- Upper bar of a two-blade folding propeller; it holds the top ends of both blade pivots. 12,000 a year.
- Datum: the rotor's axis, with x through the pivots.
- Pivots at x ±41: each ends in a spigot 9.9 mm across and 2.8 mm long. An M5 bolt with a 15 mm washer comes through it from above.
- A 24 mm spring shim round each pivot presses on the underside with 30 N.
- Four M4 screws on a 23 mm circle, at 45 degrees to x, fasten it to the hub, whose centre block is 39 x 30 mm.
- At 4,300 rpm each blade pulls outward with 4.7 kN, shared equally with the hub below.
- Rain and fertiliser dust; it must be light and balanced.

Half of each blade's pull, 2,350 N, reaches this bar. The two pulls are opposite, so they stretch the bar between its pivots.

A flat bar does that with no bending to speak of. It is 30 mm wide with round ends, which covers the 24 mm shims. At a pivot the 10 mm hole leaves 20 x 3 = 60 mm², so the stress is 39 MPa. The spigot bears on the hole with 2,350 / (9.9 x 2.8) = 85 MPa. Both are modest for aluminium 6061-T6.

The thickness is 3 mm, 0.2 more than the spigot's length. The bolt's washer therefore presses on the bar and not on the spigot's end.

Every feature is a through hole or the outline, so a compound die pierces and blanks the bar in one stroke. Holes and outline stay true to each other, which helps balance. The smallest hole, 4.5 mm, is wider than the sheet is thick. Tumbling takes off the burr.

The model, in OpenSCAD:

```openscad
// Cap bar.

$fn = 96;

M4_CLEAR = 4.5;
BLADE_PIVOT = 41;
HUB_W = 30;
HUB_PCD = 23;
CAP_BAR_T = 3;
SPIGOT_HOLE = 10;

function polar(radius, degrees) = [radius * cos(degrees), radius * sin(degrees)];

HUB_SCREWS = [for (angle = [45, 135, 225, 315]) polar(HUB_PCD / 2, angle)];
PIVOTS = [[BLADE_PIVOT, 0], [-BLADE_PIVOT, 0]];

module hub_outline() {
    hull()
        for (p = PIVOTS)
            translate(p) circle(d = HUB_W);
}

linear_extrude(CAP_BAR_T)
    difference() {
        hub_outline();
        for (p = HUB_SCREWS)
            translate(p) circle(d = M4_CLEAR);
        for (p = PIVOTS)
            translate(p) circle(d = SPIGOT_HOLE);
    }
```
